The joint between a spigot and a vessel's outlet must hold water at 2 kPa, and be undone by hand for cleaning. The end face of the outlet is the datum.

- Outlet: a machined flat, from an 18.5 mm hole out to 27 mm diameter.
- Spigot: a collar of 22.9 mm diameter, which comes to 2 mm from the flat when tight. A nose of 18.2 mm passes through into the hole.
- A nut surrounds the joint, with thread crests near 26 mm diameter.
- Tightening to 2 N m presses the joint with about 350 N. The friction there also helps to keep the spigot upright.
- The seal must stay on the spigot when that is taken off.
- Water, media, ethanol, bleach; steam at 121 °C.
- 20,000 a year.

Both faces are flat and square to the axis, so a plain flat ring does the job, and it can be cut from strip, hole and outline in one stroke of a steel-rule die.

In the 2 mm left between collar and outlet, 2.5 mm of silicone is squeezed by 20%. The 350 N falls on about 143 mm², some 2.4 MPa, so I take a firm 70 Shore A.

The hole is 17.6 mm, 0.6 mm under the nose. The ring is stretched on, and stays with the spigot when the joint is undone. The outside is 24 mm: it covers the whole collar and clears the nut's thread. That leaves a web of 3.2 mm, wide enough to cut cleanly and evenly.

The part in build123d (millimetres):

```python
"""Inlet seal."""

from build123d import *

PLAY = 0.3  # between mouldings that turn in each other
BOSS_HOLE = 18.5
NOSE_D = BOSS_HOLE - PLAY
SEAL_D = 24
SEAL_T = 2.5
SEAL_STRETCH = 0.6

with BuildPart() as seal:
    with BuildSketch():
        Circle(SEAL_D / 2)
        Circle((NOSE_D - SEAL_STRETCH) / 2, mode=Mode.SUBTRACT)
    extrude(amount=SEAL_T)

result = seal.part
```
